This piece carries a glazed clock of 1.2 kg and houses its bell. Datum: middle of the footprint at table level, x to the back, y across.

Columns, threaded M2.5, stand at (±24.7, ±32.2), height 18. Each has a 1 mm steady pin 2.5 from its axis, at 15°, 105°, 195° and 285°, going round from (+, +). Panes 1.8 thick at the edge stand at y = ±32.2 and x = -24.7, lower edges at 17.1 on 2 x 0.8 cork.

Two movement pillars, threaded M2.5, rest at (-2.25, ±27), height 17.1. The movement's plates and dial reach down to 16.5 within x -19.5 to 13.5, y ±30.5. A hammer head, 4 wide, enters from above at (-9.7, -17 to -4).

The bell, 46 across and 1 thick, stands centrally at 3.2 to 12.7, mouth up, held by an M2.5 screw from below. Door: 2 mm hinge pin (26.5, 26.3), M3 ball catch (26.5, -21), 2 mm stop pin (23.2, -24).

Footprint within 75 x 90. 300 a year.

The base has to be a floor, a bell chamber and the visible foot of the case. At 300 a year I mill it from free-cutting brass C360 and polish it; a casting would still need all these seats machined.

It is 65 x 80 mm with 3 mm walls round a 59 x 74 mm hollow, so the 46 mm bell hangs free on a 7 mm boss. Arches 5 mm high between the feet let the sound out.

The deck is 4 mm thick under the columns. Inside, the floor is sunk to 16.3 mm, which clears the plates by 0.2 mm, and two pads are left at 17.1 mm for the pillars. The glass grooves go down to the same 16.3 mm, leaving 0.8 mm for the cork, and are 2.6 mm wide.

The hammer slot is 5 x 23 mm so that the head passes through with the movement already built. All pockets have round corners for the cutter.

The part in CadQuery (millimetres):

```python
"""Base."""

from math import atan2, cos, degrees, hypot, radians, sin
import cadquery as cq

PLAY = 0.05
CASE_SCREW = 2.5
CASE_CLEAR = 2.7
PIN_D = 1
DEPTH, WIDTH, CORNER = 65, 80, 4
WALL, HOLLOW_R = 3, 5.5
SKIRT, LEDGE, OVOLO, PLINTH_IN, PLINTH_R, DECK = 14, 0.3, 3, 3.6, 2.5, 18
ARCH_H, ARCH_R, FOOT = 5, 4, 11.5
FLOOR, WELL, WELL_R = 16.3, (42, 62), 2  # sunk floor under the movement
PAD_W, PAD_Y, PAD_TOP = 16, 24, 17.1  # pads that the lower pillars are screwed down on
SLOT, SLOT_Y, SLOT_R = (5, 23), -7.5, 0.8  # hammer slot
BOSS_D, BOSS_Z = 7, 4.2  # bell standard
COLUMN_X = 24.7
COLUMN_Y = 32.2
COLUMNS = [(COLUMN_X, COLUMN_Y), (-COLUMN_X, COLUMN_Y), (-COLUMN_X, -COLUMN_Y), (COLUMN_X, -COLUMN_Y)]
COLUMN_CLEAR = 2.6
STEADY_R = 2.5
GLAZING_W = 2.6
GLAZING_END = 2.7
GLAZING = [((2 * (COLUMN_X - GLAZING_END), GLAZING_W), (0, y)) for y in (-COLUMN_Y, COLUMN_Y)] + [((GLAZING_W, 2 * (COLUMN_Y - GLAZING_END)), (-COLUMN_X, 0))]
DOWEL_D = 2
DOWEL_SEAT = 1.98
DOWEL_HOLE = 2.1
DOOR_X = 25
DOOR_T = 3
BEZEL_T = 0.8
HINGE = (DOOR_X + DOOR_T / 2, 26.3)
DOOR_STOP = (DOOR_X - BEZEL_T - DOWEL_D / 2, -24)
CATCH = (HINGE[0], -21)
CATCH_D = 3
FRONT = -16
GAP = 27.5
PILLAR_Y = 27
PAD_X = FRONT + GAP / 2
PILLAR_SCREWS = [(PAD_X, y) for y in (-PILLAR_Y, PILLAR_Y)]


def polar(r, angle, origin=(0, 0)):
    return origin[0] + r * cos(radians(angle)), origin[1] + r * sin(radians(angle))


def bearing(a, b):
    return degrees(atan2(b[1] - a[1], b[0] - a[0]))


def turned_about(point, angle, origin=(0, 0)):
    return polar(hypot(*point), bearing((0, 0), point) + angle, origin)


STEADY = polar(STEADY_R, 15)  # under a corner of the six-sided column
COLUMN_PINS = [turned_about(STEADY, 90 * k, at) for k, at in enumerate(COLUMNS)]
HAMMER_AT = 6.3
SLOT_AT = (FRONT + HAMMER_AT, SLOT_Y)


def slab(size, corner, z0, z1, at=(0, 0)):
    return (
        cq.Workplane("XY", origin=(at[0], at[1], z0))
        .rect(*size)
        .extrude(z1 - z0)
        .edges("|Z")
        .fillet(corner)
    )


def holes(d, places=((0, 0),), z0=-200, z1=200):
    return cq.Workplane("XY", origin=(0, 0, z0)).pushPoints(places).circle(d / 2).extrude(z1 - z0)


def inset(by):
    return DEPTH - 2 * by, WIDTH - 2 * by


def sunk_floor():
    pads = (
        cq.Workplane("XY", origin=(0, 0, FLOOR))
        .pushPoints([(PAD_X, side * WELL[1] / 2) for side in (1, -1)])
        .rect(PAD_W, WELL[1] - 2 * PAD_Y)
        .extrude(PAD_TOP - FLOOR)
    )
    return (
        cq.Workplane("XY", origin=(0, 0, FLOOR))
        .rect(*WELL)
        .extrude(PAD_TOP - FLOOR)
        .cut(pads)
        .edges("|Z")
        .fillet(WELL_R)
    )


base = (
    slab(inset(LEDGE), CORNER - LEDGE, 0, SKIRT + OVOLO)
    .faces(">Z")
    .edges()
    .fillet(OVOLO)
    .union(slab(inset(0), CORNER, 0, SKIRT))
    .union(slab(inset(PLINTH_IN), PLINTH_R, SKIRT, DECK))
    .cut(slab(inset(WALL), HOLLOW_R, 0, SKIRT))
    .cut(cq.Workplane("XY").box(DEPTH - 2 * FOOT, 2 * WIDTH, 2 * ARCH_H).edges("|Y").fillet(ARCH_R))
    .cut(cq.Workplane("XY").box(2 * WIDTH, WIDTH - 2 * FOOT, 2 * ARCH_H).edges("|X").fillet(ARCH_R))
    .union(cq.Workplane("XY", origin=(0, 0, BOSS_Z)).circle(BOSS_D / 2).extrude(SKIRT - BOSS_Z))
    .cut(slab(WELL, WELL_R, PAD_TOP, DECK))
    .cut(sunk_floor())
    .cut(slab(SLOT, SLOT_R, SKIRT, DECK, SLOT_AT))
)
for size, at in GLAZING:
    base = base.cut(slab(size, SLOT_R, FLOOR, DECK, at))

result = (
    base.cut(holes(CASE_SCREW))
    .cut(holes(CASE_CLEAR, PILLAR_SCREWS))
    .cut(holes(COLUMN_CLEAR, COLUMNS, SKIRT))
    .cut(holes(PIN_D + PLAY, COLUMN_PINS, SKIRT))
    .cut(holes(DOWEL_SEAT, [DOOR_STOP], SKIRT))
    .cut(holes(DOWEL_HOLE, [HINGE], SKIRT))
    .cut(holes(CATCH_D, [CATCH], SKIRT))
)
```
